Design the foot of a talking table robot. It carries the neck and head, and shows four food cans (65 mm across, 52 mm high) standing loose beneath it, visible from all sides.

Heights are from the table:
- The neck clamps at 171 mm with 580 N, between soft washers 64 mm across. A 12 mm spindle passes through, and two 3 mm pins stand at radius 19, 60° to each side of the face's direction.
- Eight stick-on feet, evenly spaced, are 10 mm across and 3 mm high.
- A power socket (12 mm neck) and an audio socket (6 mm neck) sit low in the wall, 108° and 115° round to the left of the face.

The robot weighs 12 N. A 3 N press on a switch 293 mm up and 86 mm from the axis must not tip it. The switch faces outward and 17° downward, and is pressed square to its face. Stay within 450 mm across. One a year, used indoors.

The cans must be seen from all sides, so this is a clear shell: acrylic sheet of about 4 mm, stretched to about 2 mm as it is hot-formed over a single form, then trimmed and drilled.

The cans alone would need only about 160 mm inside. Tipping asks for more. At 330 mm across, with a flat brim out to 368 mm, the feet can stand at radius 178. The nearest line between two feet is then 164 mm from the axis, and the press, which slants upward, passes 353 mm from that line. It can reach 12 × 164 / 353, about 5.6 N.

The crown is flat over the width of the 64 mm washers, so the clamp doesn't bend the sheet to a new shape. It has a 13 mm hole for the spindle and two of 3.4 mm for the pins, all with play. A 20 mm radius leads from the flat into the ball. The skirt has 3° of draft to come off the form, and the two socket holes, 12.2 and 6.2 mm, sit about 13 mm above the brim's underside.

The model, in CadQuery:

```python
"""Dome. z = 0 is the underside of the brim, 3 mm above the table; angles run from x, and the face looks toward -30°."""

import math
import cadquery as cq

DOME_R, DOME_CENTRE, DOME_H, DOME_T = 165, 7, 168, 2
DOME_DRAFT, BRIM_R, BRIM_BEND, CROWN_BEND = 3, 184, 3, 20
CROWN_HOLE = 13
POWER_AZ, AUDIO_AZ, SOCKET_DROP = 78, 85, 2.5  # sockets low in the back wall
POWER_HOLE, AUDIO_HOLE = 12.2, 6.2  # M12 barrel socket 5.5 x 2.5 and 3.5 mm jack
KEY_CLEAR = 3.4
DOME_KEY_R = 19
DOME_KEY_AZ = 60
FACE = -30


def leg(hypotenuse, other):
    return math.sqrt(hypotenuse**2 - other**2)


def polar(r, angle, centre=(0, 0)):
    return centre[0] + r * math.cos(math.radians(angle)), centre[1] + r * math.sin(math.radians(angle))


CROWN_KEYS = [polar(DOME_KEY_R, FACE + side * DOME_KEY_AZ) for side in (-1, 1)]


def socket_place(az):
    """The outside of the dome's skirt, z outward."""
    return (
        cq.Location((0, 0, DOME_CENTRE), (0, 0, az))
        * cq.Location((0, 0, 0), (0, 90 - DOME_DRAFT, 0))
        * cq.Location((SOCKET_DROP, 0, DOME_R))
    )


def dome_body(inset, brim):
    """Crown, ball and drafted skirt, so far inside the outer face, closed below through the brim's corners (r, z)."""
    r, top = DOME_R - inset, DOME_H - inset
    shoulder = polar(r, DOME_DRAFT, (0, DOME_CENTRE))
    foot = shoulder[0] + (shoulder[1] - DOME_T + inset) * math.tan(math.radians(DOME_DRAFT))
    return (
        cq.Workplane("XZ")
        .moveTo(0, top)
        .lineTo(leg(r, top - DOME_CENTRE), top)
        .threePointArc(polar(r, 45, (0, DOME_CENTRE)), shoulder)
        .lineTo(foot, DOME_T - inset)
        .polyline(brim, includeCurrent=True)
        .close()
        .revolve(360, (0, 0), (0, 1))
        .edges("%CIRCLE and >Z")
        .fillet(CROWN_BEND - inset)
        .edges("%CIRCLE")
        .filter(lambda e: abs(e.radius() - foot) < 0.01 and abs(e.Center().z - DOME_T + inset) < 0.01)
        .fillet(BRIM_BEND + inset)
    )


dome = dome_body(0, [(BRIM_R, DOME_T), (BRIM_R, 0), (0, 0)])
dome = dome.cut(dome_body(DOME_T, [(BRIM_R + 1, 0), (BRIM_R + 1, -1), (0, -1)]))
dome = (
    dome.faces(">Z")
    .workplane(origin=(0, 0, DOME_H))
    .hole(CROWN_HOLE, 2 * DOME_T)
    .pushPoints(CROWN_KEYS)
    .hole(KEY_CLEAR, 2 * DOME_T)
)
for az, d in ((POWER_AZ, POWER_HOLE), (AUDIO_AZ, AUDIO_HOLE)):
    dome = dome.cut(cq.Workplane(cq.Plane(socket_place(az))).circle(d / 2).extrude(2 * DOME_T, both=True))

result = dome
```
